Electrical units sit in a box on each flank of a field robot, under a lift-off cover with 947 × 148 × 243 mm of room inside and a 5 × 5 mm sponge seal under its top, along the flank, and 60 of the parts that carry them are needed a year. From the middle of the box's lower inner edge, M8 frame bolts come at ±130 and ±390 mm along, 113 and 173 up; M6 screws to the body at ±130 and ±320, 222 up; and 25 mm cable grommets at −262, −85, 45, 88 and 238, 221 up. The units, 3 kg shaken at 3 g, stand 75 mm out on M5 pairs 64 mm apart, lengthwise round 212, 100, 12, −200 and −325 and crosswise at −48 and −86; two cable clips beside them take M5 screws 120.5 out, at −98 and −20; the cover is held by M6 at ±420, 26 up in front, and by two M4 at each end, 16 out and 204 and 226 up, and four separate brackets carry anyone sitting on top.

Brackets carry the sitter, so this part only has to hold 3 kg of units, some 90 N at 3 g, and keep the box in shape. A single sheet of 2 mm DC01, laser-cut and bent four times, does that.

The back stands 238 mm high against the flank. The shelf runs out from its foot and ends in a 44 mm lip, which stiffens the edge and takes the cover's front screws. An ear, 140 mm long, folds out from the back at each end. The ears rise to just under the cover's top, so the cover rests on them while its screws are out and a fitter has both hands free. The tray measures 946 mm over the ears, 1 mm less than the cover has inside. At the full 947 mm, some 0.07 mm of paint on each of the four faces would make the cover 0.3 mm too tight; now 0.7 mm of play is left, which the M4 screws at the ends draw shut.

Bolt and body-screw holes are 10 mm, to allow for a welded frame. Cover and clip screws enter pressed-in nuts, since 2 mm is too thin to tap. Paint goes on once the brackets are welded in.

The model, in CadQuery:

```python
"""Box tray. Back, shelf and lip of a side box, with an ear at each end"""

import math
import cadquery as cq

CLEAR = {3: 3.4, 4: 4.5, 5: 5.5, 6: 6.6, 8: 9, 10: 11, 12: 13.5}  # ISO 273 medium
CLINCH_NUT = {4: (5.4, 7.9, 2), 5: (6.4, 8.7, 2), 6: (8.7, 11, 4)}  # self-clinching: hole, body, height
SKIN = 1.5  # the cover's sheet and its inside bend radius
POD_OUT = 735
SILL_SCREW_YS = (-320, -130, 130, 320)
SILL_SCREW_Z = 852
BOX_HALF, BOX_OUT, BOX_LOW, BOX_TOP = 475, 885, 630, 875
TRAY_T, TRAY_LIP, TRAY_EAR, TRAY_EAR_Z = 2, 44, 140, (818, 868)  # the cover lies on the two ears while its screws are out
EAR_PLAY = 0.5  # at each end, between ear and cover; paint takes 0.14 of it
BOX_BOLT_YS, BOX_BOLT_ZS, BOX_HOLE = (-390, -130, 130, 390), (803, 743), 10  # one row in the outer rail, one in the stubs under it
BOX_SCREW_Y, BOX_SCREW_Z = 420, 656
CLEAT_X = 751
CLEAT_Z = 845
CLEAT_PITCH = 22
GROMMET_D, GROMMET_Z, GROMMET_YS = 25, 851, {"safe": -262, "logic": -85, "left pack": 45, "main": 88, "right pack": 238}
BOX_SEAL = 5
FRAME_HOLE = 10
SHELF_X = 810
FUSE_Y = 212
CONTACTOR_YS = (100, 12)
CONVERTER_Y = -200
RELAY_Y = -325
SHELF_FEET = (0, 64)
RESISTOR_Y = -48
RESISTOR_FEET = (64, 0)
CHARGE_RELAY_Y = -86
P_CLIP_REACH = 8.5
SUPPLY_D = 12  # a drive's supply, or two signal cables
RUNS = {  # each straight run: what it lies on, the clips' size, the way that their legs point, and their places
    "shelf": ("shelf", SUPPLY_D, 180, [(60, -98), (60, -20)])}


def polar(r, angle):
    return r * math.cos(math.radians(angle)), r * math.sin(math.radians(angle))


def corners_of(size, at=(0, 0)):
    """The corners of a rectangle; two points if one side is 0."""
    return sorted({(at[0] + i * size[0] / 2, at[1] + j * size[1] / 2) for i in (-1, 1) for j in (-1, 1)})


def discs(points, d, plane="XY", origin=(0, 0, 0)):
    return cq.Workplane(plane, origin=origin).pushPoints(points).circle(d / 2)


def clip_screws(base, origin=(0, 0)):
    """Where the screws of the P-clips on that base stand, from the origin."""
    return [tuple(a + b - o for a, b, o in zip(p, polar(d / 2 + P_CLIP_REACH, turn), origin))
            for on, d, turn, places in RUNS.values() if on == base for p in places]


BOX_BOLTS, SILL_SCREWS = [(y, z) for z in BOX_BOLT_ZS for y in BOX_BOLT_YS], [(y, SILL_SCREW_Z) for y in SILL_SCREW_YS]
FLANK_HOLES = [(BOX_BOLTS, BOX_HOLE), (SILL_SCREWS, FRAME_HOLE), ([(y, GROMMET_Z) for y in GROMMET_YS.values()], GROMMET_D)]
BOX_DEEP, BOX_HIGH = BOX_OUT - POD_OUT, BOX_TOP - BOX_LOW
BOX_ROOM = BOX_HALF - SKIN
TRAY_HALF = BOX_ROOM - EAR_PLAY
CLEAT_SCREWS = [(CLEAT_X - POD_OUT, CLEAT_Z - BOX_LOW + k * CLEAT_PITCH / 2) for k in (-1, 1)]
BOX_SCREWS = [(y, BOX_SCREW_Z - BOX_LOW) for y in (-BOX_SCREW_Y, BOX_SCREW_Y)]
SHELF_SCREWS = [p for feet, ys in ((SHELF_FEET, (FUSE_Y, *CONTACTOR_YS, CONVERTER_Y, RELAY_Y)), (RESISTOR_FEET, (RESISTOR_Y, CHARGE_RELAY_Y))) for y in ys for p in corners_of(feet, (SHELF_X - POD_OUT, y))]

half, (ear_low, ear_top) = TRAY_HALF - 2 * TRAY_T, (z - BOX_LOW for z in TRAY_EAR_Z)
depth = BOX_DEEP - SKIN
CORNER = (False, True, False)

# back, shelf and lip
room = (
    cq.Workplane("XY", origin=(TRAY_T, 0, TRAY_T))
    .box(depth - 2 * TRAY_T, 2 * half, ear_top, centered=CORNER)
    .edges("|Y and <Z").fillet(TRAY_T)
)
above_lip = cq.Workplane("XY", origin=(TRAY_T, 0, TRAY_LIP)).box(depth, 2 * half, ear_top, centered=CORNER)
tray = (
    cq.Workplane("XY")
    .box(depth, 2 * half, ear_top, centered=CORNER)
    .edges("|Y and <Z").fillet(2 * TRAY_T)
    .cut(room)
    .cut(above_lip)
)

# ears
between = (
    cq.Workplane("XY", origin=(TRAY_T, 0, ear_low))
    .box(TRAY_EAR, 2 * (TRAY_HALF - TRAY_T), ear_top - ear_low, centered=CORNER)
    .edges("|Z and <X").fillet(TRAY_T)
)
ears = (
    cq.Workplane("XY", origin=(0, 0, ear_low))
    .box(TRAY_EAR, 2 * TRAY_HALF, ear_top - ear_low, centered=CORNER)
    .edges("|Z and <X").fillet(2 * TRAY_T)
    .cut(between)
)
tray = tray.union(ears)
for end in (-1, 1):  # behind the seal, the ears rise to the cover
    tray = tray.union(
        cq.Workplane("XY", origin=(2 * BOX_SEAL, end * (TRAY_HALF - TRAY_T / 2), ear_top))
        .box(TRAY_EAR - 2 * BOX_SEAL, TRAY_T, BOX_HIGH - SKIN - ear_top, centered=CORNER)
    )

# holes
for points, d in FLANK_HOLES:
    tray = tray.cut(discs([(y, z - BOX_LOW) for y, z in points], d, "YZ").extrude(TRAY_T))
tray = (
    tray
    .cut(discs(BOX_SCREWS, CLINCH_NUT[6][0], "YZ", (BOX_DEEP, 0, 0)).extrude(-2 * TRAY_T))
    .cut(discs(CLEAT_SCREWS, CLINCH_NUT[4][0], "XZ").extrude(BOX_HALF, both=True))
    .cut(discs(SHELF_SCREWS, CLEAR[5]).extrude(TRAY_T))
    .cut(discs(clip_screws("shelf", (POD_OUT - SHELF_X, 0)), CLINCH_NUT[5][0]).extrude(TRAY_T))
)

result = tray
```
